A 500 MHz radar antenna faces the ground from inside a metal pan. Waves that go up must be damped before the pan's top throws them back. Design the piece that lines the top. Datum: middle of the top's inner face.

- Pan inside: 189 × 285 mm, with 1 mm bend radii where the sides meet the top.
- A rubber grommet at the datum has an 18 mm flange standing 1.5 mm down. The antenna's cable hangs through it.
- Once the lining is in, three blind rivets are set through the top from above. Their ends are 4.6 mm wide and stand 3 mm down. With x along the pan's short side and y along its long side, they sit at (−88, 136), (−88, −136) and (89, 0) mm from the datum.
- The antenna lies about 99 mm below.
- More lining will be attached to the underside near the edges.
- Weight counts: this flies. Some damp, vibration.
- 200 a year.

Damping needs a lossy material, and flying needs a light one: carbon-loaded foam serves both. The slab is 10 mm thick. How much it damps at 500 MHz has to be measured in the finished antenna.

The outline is 186 × 282 mm, which leaves 1.5 mm all round. It drops past the pan's bends without buckling and still covers nearly the whole top. The two corners at x = 93 mm have a 3 mm radius.

A 20 mm hole in the middle clears the grommet's flange by 1 mm, so the foam lies flat on the metal there.

A plain rectangle would have no room for the three rivets: their ends would push 3 mm into the foam and lift it off the metal around them. So the outline has three notches: 9 × 9 mm out of both corners on the side at x = −93 mm, and one 8 mm wide and 8 mm deep in the middle of the opposite side. They clear the rivets by 1.7 mm, and all the foam that is left can be bonded.

With one thickness and no steps, it is stamped from sheet with a steel-rule die, a cheap tool even for 200 pieces.

CAD program (CadQuery, mm):

```python
"""Absorber slab. Origin in the middle of its underside, 10 mm below the brief's datum; z points up to the pan's top."""

import cadquery as cq

FEED_HOLE = 14
FOAM = (186, 282)
FOAM_T = 10
CORNER_NOTCH, SIDE_NOTCH = 9, 8  # clear the ends of the pan's rivets by 1.7


def make_absorber_slab():
    """Notched for three rivets: at both corners on the -x side, and in the middle of the +x side."""
    x, y = FOAM[0] / 2, FOAM[1] / 2
    return (
        cq.Workplane("XY")
        .box(*FOAM, FOAM_T, centered=(True, True, False))
        .edges("|Z")
        .fillet(3)
        .faces(">Z")
        .workplane(origin=(0, 0, 0))
        .hole(FEED_HOLE + 6)
        .pushPoints([(-x, -y), (-x, y)])
        .rect(2 * CORNER_NOTCH, 2 * CORNER_NOTCH)
        .cutThruAll()
        .pushPoints([(x, 0)])
        .rect(2 * SIDE_NOTCH, SIDE_NOTCH)
        .cutThruAll()
    )


result = make_absorber_slab()
```
